Our busway plug is held by a clamp hook, and the hook's nose must not creep sideways off the rail. I need a piece that backs it up from the case.

x runs from the outer face of the handle-end wall, y from the case's middle, and z from the case's back, negative toward the duct. The hook is a plate at x = −10.3 to −5.3. When tight, it has a window from y = −100 to −95; over the hook's full stroke, only z = −44 to −34 stays free in it. The clamp's own rivet takes most of the side load, which leaves about 30 N here.

Two places can hold the piece: a 2 mm steel ear with its inner face at y = −99, x = 78 to 94, with a 4.2 mm hole at x = 86, z = −37; and the case's back, with a 4.2 mm hole at x = 125, y = −84. Stay above z = −60 and inside y = −115. Dry indoor use; 4,000 a year.

The hook is about 94 mm from the nearest fixing, so this becomes a long flat bar on edge, ending in a tongue. I cut it from 3 mm S355 and bend it.

The tongue is 8 mm high and goes right through the hook to x = −14. It has 1 mm of air on each side in the window, and the same above and below, so the hook slides freely but can't wander. The bar's weakest place is 14 mm high, just before the ear. There 30 N on an 84 mm lever gives 2.5 N m, and over 14 x 3²/6 = 21 mm³ that is 120 MPa.

The bar lies against the ear's inner face, so the ear backs it when the hook pushes outward. A foot 20 mm wide is bent under the case's back for the second rivet. The far end is turned outward as an upright blade, from z = −58 to −2.

CAD program (CadQuery, mm):

```python
"""Locator. Its tongue stands right through the clamp hook, and backs the nose on the rail."""

import math

import cadquery as cq

MEDIUM = 2
HEAVY = 3
RIVET_HOLE = 4.2
TONGUE = (-43, -35)
SADDLE_Y = -101
LOCATOR_X = 154.5
LOCATOR_RIVET = (86, -37)
LOCATOR_FOOT = (125, -84)
X, Y, Z = cq.Vector(1, 0, 0), cq.Vector(0, 1, 0), cq.Vector(0, 0, 1)


def plate(points, t, plane):
    """A flat of thickness t; a third number rounds that corner."""
    corners = [p[:2] for p in points]
    outline = cq.Sketch().polygon([*corners, corners[0]])
    for x, y, r in (p for p in points if len(p) == 3):
        outline = outline.reset().vertices(cq.selectors.NearestToPointSelector((x, y, 0))).fillet(r)
    return cq.Workplane(plane).placeSketch(outline.reset()).extrude(t)


def flange(corner, out, up, width, t, shape):
    """A square bend of inside radius t and its leg; shape is a height, or an outline from the outside corner."""
    corner = cq.Vector(*corner)
    along, half = up.cross(out), width / 2
    outline = shape if isinstance(shape, list) else [(half, shape, t), (-half, shape, t)]
    mid = math.sqrt(0.5)
    bend = (
        cq.Workplane(cq.Plane(corner + (up - out) * (2 * t), out, along))
        .moveTo(t, 0)
        .lineTo(2 * t, 0)
        .threePointArc((2 * t * mid, 2 * t * mid), (0, 2 * t))
        .lineTo(0, t)
        .threePointArc((t * mid, t * mid), (t, 0))
        .close()
        .extrude(half, both=True)
    )
    leg = plate([(-half, 2 * t), (half, 2 * t), *outline], t, cq.Plane(corner - out * t, along, out))
    return bend.union(leg)


y, end, (low, high) = SADDLE_Y + MEDIUM + HEAVY, LOCATOR_X - 2 * HEAVY, TONGUE
side = cq.Plane.named("XZ", (0, y, 0))
bar = [(-14, high, 1), (-14, low, 1), (-2, low), (-2, -48, 1.5), (20, -48, 5), (38, -35, 5), (76, -35, 3), (88, -50, 3), (end, -50),
       (end, -21, 2), (135, -21, 2), (135, -2 * HEAVY), (115, -2 * HEAVY), (115, -21, 2), (36, -21, 5), (17, high, 5)]
blade = [(9.5, 7), (17.5, 11, 1.5), (17.5, 16, 1.5), (-38.5, 16, 2), (-38.5, 7.5, 2), (-9.5, 7.5)]

result = (
    plate(bar, HEAVY, side)
    .union(flange((LOCATOR_X, y, -40.5), X, -Y, 19, HEAVY, [(-u, *rest) for u, *rest in reversed(blade)]))
    .union(flange((LOCATOR_FOOT[0], y - HEAVY, 0), Z, Y, 20, HEAVY, 24))
    .cut(cq.Workplane("XY").moveTo(*LOCATOR_FOOT).circle(RIVET_HOLE / 2).extrude(-HEAVY))
    .cut(cq.Workplane(side).moveTo(*LOCATOR_RIVET).circle(RIVET_HOLE / 2).extrude(HEAVY))
)
```
